Last wheel in the gear train of a small robot's drive; it turns the road wheel's axle. Two per robot, 40,000 a year.

- Meshes with a nylon pinion: 12 teeth, module 1, pressure angle 20°, profile shift +0.35, 7.2 wide, at a centre distance of 24 mm.
- Reduction 3 to 1.
- Axle: steel, 6 mm, with a knurled end 6.5 mm long beyond a collar of 7.6 mm. The gear must not slip on it.
- Room: 7 mm from the collar's face to the case's roof, and a radius of 19.6 mm.
- Torque 0.35 N m running, 1 N m at peak, in both directions, at up to 122 rpm.
- Greased once for life, in a closed case that isn't sealed. It should run quietly.

Three to one on 12 teeth makes 36, and module 1 then fits the centre distance exactly. The pinion's shift of +0.35 is matched by −0.35 here. The tips reach radius 18.65, 0.95 inside the case.

I choose acetal, which runs well against a nylon pinion and is moulded to size at 40,000 a year without cutting teeth.

The peak puts 1000 / 18 = 56 N on a tooth. At 6.5 wide and a form factor of 0.29, low because the shift and the backlash thin the tooth, that is about 30 MPa, well below what acetal yields at. The roots are fully rounded, and each tooth is 0.1 thinner than nominal for backlash.

A solid disc 6.5 thick would sink and warp as it cools, so I core it from one face to a web of 2, with 1.6 of rim under the teeth and a hub of 12. The bore is 5.92, a press fit on the knurl over the full width, up to the collar.

The part in FreeCAD (millimetres):

```python
"""Output gear. Its axis is z; the face of the axle's collar is at z = 7, the case's roof at z = 14."""

import math
import FreeCAD as App
import Part
from FreeCAD import Vector

STAGES = [(0.5, 15, 30, 0.25), (0.5, 12, 53, 0.3), (0.9, 15, 36, 0.3), (1, 12, 36, 0.35)]  # module, pinion, wheel, the pinion's shift: 63.6 to 1
BACKLASH, ROOT_ROUND = 0.2, 0.5  # of the module
OUTER_GEARS = (7, 13.5)
BEARING_BORE = 6


def sin(angle):
    return math.sin(math.radians(angle))


def cos(angle):
    return math.cos(math.radians(angle))


def seat(mouth, floor, d):
    """A straight hole with a lead-in, for a pin or shaft."""
    lead_in = Part.makeCone(d / 2 + 0.4, d / 2, 0.4, Vector(0, 0, mouth))
    hole = Part.makeCylinder(d / 2, floor - mouth - 0.4, Vector(0, 0, mouth + 0.4))
    return lead_in.fuse(hole)


def teeth(module, count, shift):
    """Involute teeth of 20 degrees with fully rounded roots, the first on the x axis."""
    pitch = module * count / 2
    base, root, tip = pitch * cos(20), pitch + module * (shift - 1.25), pitch + module * (shift + 1)

    def involute(r):
        a = math.acos(min(base / r, 1))
        return math.degrees(math.tan(a) - a)

    def half(r):
        return math.degrees((math.pi / 2 + 2 * shift * sin(20) / cos(20) - BACKLASH / 2) / count) + involute(pitch) - involute(r)

    foot = root + ROOT_ROUND * module
    start = max(base, foot)
    radii = [start, start + 0.45 * (tip - start), tip]
    edges = []
    for k in range(count):
        def at(r, side, step=0):
            angle = (k + step) * 360 / count + side * half(r)
            return Vector(r * cos(angle), r * sin(angle), 0)

        if foot < base:
            edges.append(Part.LineSegment(at(foot, -1), at(base, -1)).toShape())
        edges.append(Part.Arc(*[at(r, -1) for r in radii]).toShape())
        edges.append(Part.LineSegment(at(tip, -1), at(tip, 1)).toShape())
        edges.append(Part.Arc(*[at(r, 1) for r in reversed(radii)]).toShape())
        if foot < base:
            edges.append(Part.LineSegment(at(base, 1), at(foot, 1)).toShape())
        edges.append(Part.Arc(at(foot, 1), at(root, 0, 0.5), at(foot, -1, 1)).toShape())
    return Part.Face(Part.Wire(edges))


def gear_wheel(stage, z0, z1, hub):
    """A spur wheel, cored from its upper face down to a web of 2."""
    module, _, count, shift = STAGES[stage]
    rim, web = module * (count / 2 - shift - 1.25) - 1.6, z0 + 2
    depth = z1 - web
    corner = min(1, depth / 2)
    wheel = teeth(module, count, -shift).extrude(Vector(0, 0, z1 - z0))
    wheel.translate(Vector(0, 0, z0))
    core = Part.makeCone(rim - 0.1, rim, depth, Vector(0, 0, web))
    core = core.cut(Part.makeCone(hub + 0.1, hub, depth, Vector(0, 0, web)))
    core = core.makeFillet(corner, [e for e in core.Edges if abs(e.CenterOfMass.z - web) < 0.01])
    return wheel.cut(core)


gear = gear_wheel(3, *OUTER_GEARS, 6)
gear = gear.cut(seat(*OUTER_GEARS, BEARING_BORE - 0.08))

result = gear
Part.show(result)
```
